- Right outer cover of a benchtop PCR instrument, whose lid slides back inside it.
- Datum (mm): x right from the mid-plane, y rearward from the sample block's centre, z up from the bench.
- Deck plate: top z 145.5; M4 threads at x 104, y 175 and 315, reached from above before the top shell goes on.
- Rear post: outer face x 136; a 4.2 mm tapping screw comes through at y 386, z 226.
- Top shell: edge x 111.6, seat z 346.6; 4 mm pegs at x 106, y 160, 265 and 370; 10 mm wide barbs at y 212 and 318, reaching x 112.8 at z 345.
- At z 160, cheek at x 150.5, rear panel's edge at 142.5; lid, from z 178 up, at 149.4; deck moulding between them, z 161 to 175, at 152.
- Lid's bush blocks pass at z 154, out to x 136.
- Tray: rim z 57, x 151.
- 1,500 yearly; wiped with ethanol.

Every screw is reached from within, so none shows on the outside. The shell is injection-moulded in PC-ABS V0 with a 3 mm wall.

- Two arms reach about 64 mm inward to the deck plate's threads. Each is stiffened by two 6 mm ribs, which stay 1.8 mm under the passing bush blocks.
- A cored boss meets the rear post and takes the tapping screw.
- Three ledges carry the top shell. Their slots are 4.2 mm across, to hold the pegs sideways, and 4.6 mm along y, to allow for error in length. Two catches overlap the barbs by 0.8 mm.
- A lip inside the front edge turns in to 2.5 mm from the cheek. That leaves 3.5 mm round the moving lid, but only 1 mm beside the deck moulding.
- Along most of the side, the lower edge runs at z 51 and covers the tray's rim by 6 mm.
- The rear opening clears the panel by 0.5 mm.
- The front edge sweeps forward from the roof to the chin.

The model, in build123d:

```python
"""Right shell."""

import math
from functools import cache
from build123d import *

WALL = 3
INSIDE_R, LAND = WALL / 2, 1.2  # in the corners between walls; the blunt edge where a wall runs out
WAIST, REAR = 160, 416  # height of the widest line; rear face
SHELL = 165, (150.5, 344.5), 356, 38, (143, 11.5), 11.5, 33.5
FRONT = 150.5, (139, 337), 346.5, 28, (135, 29), 18, 27
REAR_ROUND, REAR_RIM = 28, 22
ROCKER_Y, ROCKER_R = -20, 420  # the underside sweeps up toward the chin
RIM = [(125, 365), (132, 335), (133, 310), (126, 286), (112, 259), (59, 181), (15, 128), (-30, 78), (-54, 58), (-78, 45), (-102, 37.5), (-130, 33)]
SKIRT = [(-130, 29), (-60, 30), (8, 33), (46, 51), (345, 51), (378, 92), (392, 128), (REAR + 5, 136)]
TOP_HALF = 112
LEDGES, HOOKS, SEAM_Z, PEG_X = [160, 265, 370], [212, 318], 346.6, 106  # the top shell rests, snaps in and pegs the sides together
BARB_L = 10
CATCH_Z = SEAM_Z - 1.5
SHELF_X, SHELF_Y, SHELF_T = 104, [175, 315], 2.85  # the side shells are screwed down on the deck plate through the open top
SHEET = 2
CHASSIS_HALF = 136
SHELL_BOSS = 386, 226
PLATE_Z = 143.5
PLATE_TOP = PLATE_Z + SHEET
DOWN = (0, 0, -1)
LOW = Align.CENTER, Align.CENTER, Align.MIN


def side_plane(x):
    return Plane.YZ.offset(x)


def level(z):
    return Plane.XY.offset(z)


def front_plane(y):
    return Plane.XZ.offset(-y)


@cache
def section(sizes, inset=0):
    """Barrel sides, crowned top and round corners, seen from the front."""
    half, (sx, sz), crown, shoulder_r, (hx, hz), keel, hip_r = sizes
    with BuildSketch() as outline:
        with BuildLine():
            for s in (1, -1):
                TangentArc((s * half, WAIST), (s * sx, sz), tangent=(0, 1))
                TangentArc((s * half, WAIST), (s * hx, hz), tangent=(0, -1))
            ThreePointArc((-sx, sz), (0, crown), (sx, sz))
            ThreePointArc((-hx, hz), (0, keel), (hx, hz)) if keel < hz else Line((-hx, hz), (hx, hz))
        make_face()
        fillet(outline.vertices().group_by(Axis.Y)[-1], shoulder_r)
        fillet(outline.vertices().group_by(Axis.Y)[0], hip_r)
    with BuildSketch() as inner:  # concentric arcs
        with BuildLine():
            for edge in outline.edges():
                normals = [(edge @ t, (edge % t).cross(Vector(0, 0, 1))) for t in (0, 0.5, 1)]
                a, b, c = [p - n * math.copysign(inset, n.dot(p - Vector(0, WAIST)) * inset) for p, n in normals]
                Line(a, c) if edge.geom_type == GeomType.LINE else ThreePointArc(a, b, c)
        make_face()
    return inner.sketch


@cache
def tunnel(sizes, inset, start=-170, end=REAR + 40):
    with BuildPart() as body:
        with BuildSketch(front_plane(start)):
            add(section(sizes, inset))
        extrude(amount=start - end)
    return body.part


@cache
def hull(inset, chin=True):
    """The form of the three shells and the tray."""
    with BuildPart() as body:
        add(tunnel(SHELL, inset, ROCKER_Y, REAR - inset))
        fillet(body.faces().sort_by(Axis.Y)[-1].edges(), REAR_ROUND - inset)
        if chin:
            revolve(body.faces().sort_by(Axis.Y)[0], Axis((0, ROCKER_Y, ROCKER_R), (-1, 0, 0)), 26)
    return body.part


@cache
def behind_rim(shift=(0, 0), draft=0.012):
    """All that lies behind the sweeping front edge of the shells."""
    with BuildPart() as body:
        with BuildSketch(side_plane(SHELL[0] + 5)):
            with BuildLine():
                edge = Spline([(y + shift[0], z + shift[1]) for y, z in RIM])
                Polyline(edge @ 1, (RIM[-1][0] + shift[0], 0), (REAR + 20, 0), (REAR + 20, 380), ((edge @ 0).X, 380), edge @ 0)
            make_face()
        extrude(amount=70, dir=(-1, draft, -draft))
    return body.part


def boss(plane, length, d=8.6, bore=3.3, depth=None):
    """A drafted screw boss from the plane along its normal, cored from that end."""
    with BuildPart() as body:
        with Locations(plane):
            Cone(d / 2, d / 2 + length * 0.01, length, align=LOW)
            Cone(bore / 2, bore / 2 - (depth or length) * 0.01, depth or length, align=LOW, mode=Mode.SUBTRACT)
    return body.part


def feather(room, foot):
    """What comes off a curved wall at its level foot, so that it ends in a land."""
    with BuildPart() as body:
        extrude(room.solid().split(level(foot + LAND)).faces().filter_by(Plane.XY)[0], amount=2 * LAND, dir=DOWN)
    return body.part


def peg_slots():
    with BuildPart() as slots:
        with BuildSketch(level(SEAM_Z - 3)):
            with Locations(*[(PEG_X, y) for y in LEDGES]):
                SlotOverall(4.6, 4.2, 90)
        extrude(amount=15)
    return slots.part


def shelf_holes():
    with BuildPart() as pins:
        with Locations(*[(SHELF_X, y, PLATE_TOP - 1) for y in SHELF_Y]):
            Cone(2.45, 2.35, SHELF_T + 2, align=LOW)
    return pins.part


@cache
def make_right_shell():
    with BuildPart(mode=Mode.PRIVATE) as shelves:
        with BuildSketch(side_plane(SHELF_X - 6)):
            with Locations(*[(y, PLATE_TOP + 0.35) for y in SHELF_Y]):
                Rectangle(20, SHELF_T - 0.45, align=(Align.CENTER, Align.MIN))
                with Locations((-9, 0), (9, 0)):
                    Rectangle(2, 6, align=(Align.CENTER, Align.MIN))
        extrude(amount=70, taper=-0.52)
        with Locations(*[(SHELF_X, y, PLATE_TOP) for y in SHELF_Y]):
            Cylinder(5, 1, align=LOW)
        with BuildSketch(side_plane(TOP_HALF)):  # catches for the top shell
            with Locations(*[(y, CATCH_Z) for y in HOOKS]):
                Rectangle(BARB_L + 4, 2.5, align=(Align.CENTER, Align.MIN))
        extrude(amount=18, taper=-0.52)
        add(hull(1), mode=Mode.INTERSECT)
        add(shelf_holes(), mode=Mode.SUBTRACT)
    with BuildPart(mode=Mode.PRIVATE) as ledges:
        with BuildSketch(side_plane(PEG_X - 5)):
            with Locations(*[(y, SEAM_Z - 1.03) for y in LEDGES]):
                Rectangle(12, 2)
        extrude(amount=35, taper=-0.6)
        add(hull(1), mode=Mode.INTERSECT)
        add(peg_slots(), mode=Mode.SUBTRACT)
    with BuildPart(mode=Mode.PRIVATE) as rim:
        add(hull(1))
        add(behind_rim((3.6, -2.4), -0.012), mode=Mode.SUBTRACT)
        add(tunnel(FRONT, -2.5), mode=Mode.SUBTRACT)
    with BuildPart(mode=Mode.PRIVATE) as inside:
        add(boss(Plane((CHASSIS_HALF, *SHELL_BOSS), z_dir=(1, 0, 0)), 30, depth=23))
        add(hull(1), mode=Mode.INTERSECT)
    with BuildPart() as shell:
        add(hull(0))
        add(hull(WALL), mode=Mode.SUBTRACT)
        add([rim.part, inside.part])
        add(behind_rim(), mode=Mode.INTERSECT)
        add(tunnel(SHELL, REAR_RIM, REAR - 15), mode=Mode.SUBTRACT)
        with BuildSketch(side_plane(TOP_HALF)):
            Polygon(*SKIRT, (REAR + 5, 370), (SKIRT[0][0], 370), align=None)
            fillet(vertices().filter_by_position(Axis.X, -100, 385), 45)
        extrude(amount=60, dir=(1, 0, -0.012), mode=Mode.INTERSECT)
        rim_back = shell.faces().filter_by(GeomType.EXTRUSION).sort_by(SortBy.AREA)[-2]
        fillet(rim_back.edges().sort_by(Axis.X)[-1], INSIDE_R)  # it runs on along the whole rim
        add(feather(hull(WALL), SKIRT[0][1]), mode=Mode.SUBTRACT)
        add([ledges.part, shelves.part])
    return shell.part


result = make_right_shell()
```
